- Carries the right-hand gearbox of a tracked carrier behind its rear cross tube. Datum: sprocket axis; x rearward, z up.
- Gearbox, on the inner face: a 90 mm spigot that passes right through, and six M8 threads on a 116 circle, the first at 30°.
- Its oil plug, on a boss 23 across, is at x −116, z 0 and must be reached from outside.
- Cross tube, 40 square: rear face at x −240, top at z −69.
- Other neighbours: a 20 mm thick stay outside, x −240 to −104, z −85 to −65; a 6 mm floor plate inside, x −58 to 88, underside at z −85; a 6 mm gusset standing on it, x 82 to 88, 80 high.
- Load: 6.5 kN of track pull, 111 mm outboard of the plate.
- Room: track 31 mm outboard; cargo box at z 135.
- Outdoors, mud; 300 a year.

Most of the load is a twist: 6.5 kN at 111 mm is about 700 N m. The plate is 10 mm S235, laser cut, and relies on the stay and the floor plate to share that moment. Alone it would yield: just behind the stay the window for the oil plug leaves about 55 mm of its height, which gives 700,000 / 920 = 760 MPa.

Its front end hooks over the cross tube, resting on the top and bearing on the rear face, so it finds its place before welding. The rear is rounded at 78 mm round the gearbox, and a sloping top edge runs down to the tube.

The spigot hole is 90.4 mm. Six 9 mm holes are countersunk on the outer face for M8 screws. A four-sided window in front of the gearbox spigot leaves the oil plug open to a key.

The model, in CadQuery:

```python
"""Right drive plate. x runs rearward and y up, with the sprocket axis at (640, 283); z runs inward from the outer face."""

import math
import cadquery as cq

PLATE = 6
THICK = 10
SLOT_PLAY = 0.4
CLEARANCE = {3: 3.2, 4: 4.5, 5: 5.5, 6: 6.6, 8: 9, 10: 11}
SUNK_HEAD = {8: 18, 10: 22.4}  # countersinks for ISO 10642
TRACK_TOP = 355  # inner face of the upper run
BEAM_TOP = 220
BEAM_ROOF = BEAM_TOP - PLATE
CROSS_X = 380
CROSS = 40
DRIVE_X = 640
SPROCKET_SEAT = 72
DRIVE_Z = TRACK_TOP - SPROCKET_SEAT
DRIVE_FOOT = 198
DRIVE_REAR = 728
DRIVE_R = 78
DRIVE_NOSE = (365, 226)
DRIVE_WINDOW = [(478, 242, 6), (556, 242, 8), (556, 308, 14), (518, 296, 10)]
MOUNT_PCD = 116
PILOT_D = 90


def make_drive_plate():
    heel, centre = CROSS_X + CROSS / 2, (DRIVE_REAR - DRIVE_R, DRIVE_Z)
    reach = (centre[0] - DRIVE_NOSE[0], centre[1] - DRIVE_NOSE[1])
    slope = math.atan2(reach[1], reach[0]) + math.asin(DRIVE_R / math.hypot(*reach))
    shoulder = (centre[0] - DRIVE_R * math.sin(slope), centre[1] + DRIVE_R * math.cos(slope))

    plate = (
        cq.Workplane("XY")
        .moveTo(DRIVE_NOSE[0], BEAM_ROOF)
        .lineTo(heel, BEAM_ROOF)
        .lineTo(heel, DRIVE_FOOT)
        .lineTo(DRIVE_REAR, DRIVE_FOOT)
        .lineTo(DRIVE_REAR, DRIVE_Z)
        .tangentArcPoint(shoulder, relative=False)
        .lineTo(*DRIVE_NOSE)
        .close()
        .extrude(THICK)
    )

    window = cq.Workplane("XY").polyline([p[:2] for p in DRIVE_WINDOW]).close().extrude(THICK)
    for x, y, radius in DRIVE_WINDOW:
        window = window.edges(cq.selectors.NearestToPointSelector((x, y, THICK / 2))).fillet(radius)

    pilot = cq.Workplane("XY").center(DRIVE_X, DRIVE_Z).circle((PILOT_D + SLOT_PLAY) / 2).extrude(THICK)
    return plate.cut(window).cut(pilot)


# countersunk from the outer face
outer_face = cq.Plane(origin=(DRIVE_X, DRIVE_Z, 0), xDir=(1, 0, 0), normal=(0, 0, -1))

result = (
    make_drive_plate()
    .copyWorkplane(cq.Workplane(outer_face))
    .polarArray(MOUNT_PCD / 2, 30, 360, 6)
    .cskHole(CLEARANCE[8], SUNK_HEAD[8], 90)
)
```
